Under the deck of a radio-controlled mower, two identical stiffeners tie the side skirts together so that wheel loads don't spread them. Cut grass has to pass beneath.

Interfaces, from the deck's underside and the machine's centreline:
- skirts' inner faces at ±284 mm, reaching 86 mm down;
- the bend between deck and skirt has an inside radius of 4 mm;
- ahead of the front stiffener, hinged flaps swing back on a 78 mm radius about a pivot 18 mm down and 94 mm ahead of the stiffener's middle plane.

In a hard turn a wheel puts up to 250 N m into its end, bending the stiffener in its own plane. It lives in wet grass and thrown grit. The yearly need is 400.

A plate on edge puts its material where the bending is, and it takes little room from the flaps. At 4 mm thick it leaves 94 - 78 - 2 = 14 mm to their swing.

It is 568 mm long, skirt to skirt. The ends are 80 mm deep for a long weld on the skirt and stay 6 mm above the skirt's edge. From there the lower edge rises to a 50 mm deep middle, which leaves more height for grass.

To be safe I carry the full bending in to where the depth is only 50 mm. On its own that section has 4 x 50² / 6 = 1,667 mm³, and 250 N m gives 150 MPa, under two thirds of what S235 yields at, before counting help from the deck. The upper corners are cut off by 6 mm to clear the 4 mm bend. It is laser cut and welded in, with no folding.

The part in build123d (millimetres):

```python
"""Cross rib. Ties the skirts together beside the front axle and ahead of the alternator."""

from build123d import *

PLATE = 4
DECK_HALF = 288
DECK_INNER = DECK_HALF - PLATE
RIB_DEPTH = 50
RIB_END_DEPTH = 80
SNIPE = 6


def stiffener(half_length, thickness, *lower_half):
    """A plate on edge under the deck, its upper corners cut to clear the bend or weld that it meets."""
    half = [(half_length - SNIPE, 0), (half_length, -SNIPE), *lower_half]
    with BuildPart() as plate:
        with BuildSketch():
            Polygon(*half[::-1], *((-x, y) for x, y in half), align=None)
        extrude(amount=thickness / 2, both=True)
    return plate.part


result = stiffener(DECK_INNER, PLATE, (DECK_INNER, -RIB_END_DEPTH), (DECK_INNER - 12, -RIB_END_DEPTH), (DECK_INNER - 90, -RIB_DEPTH))
```
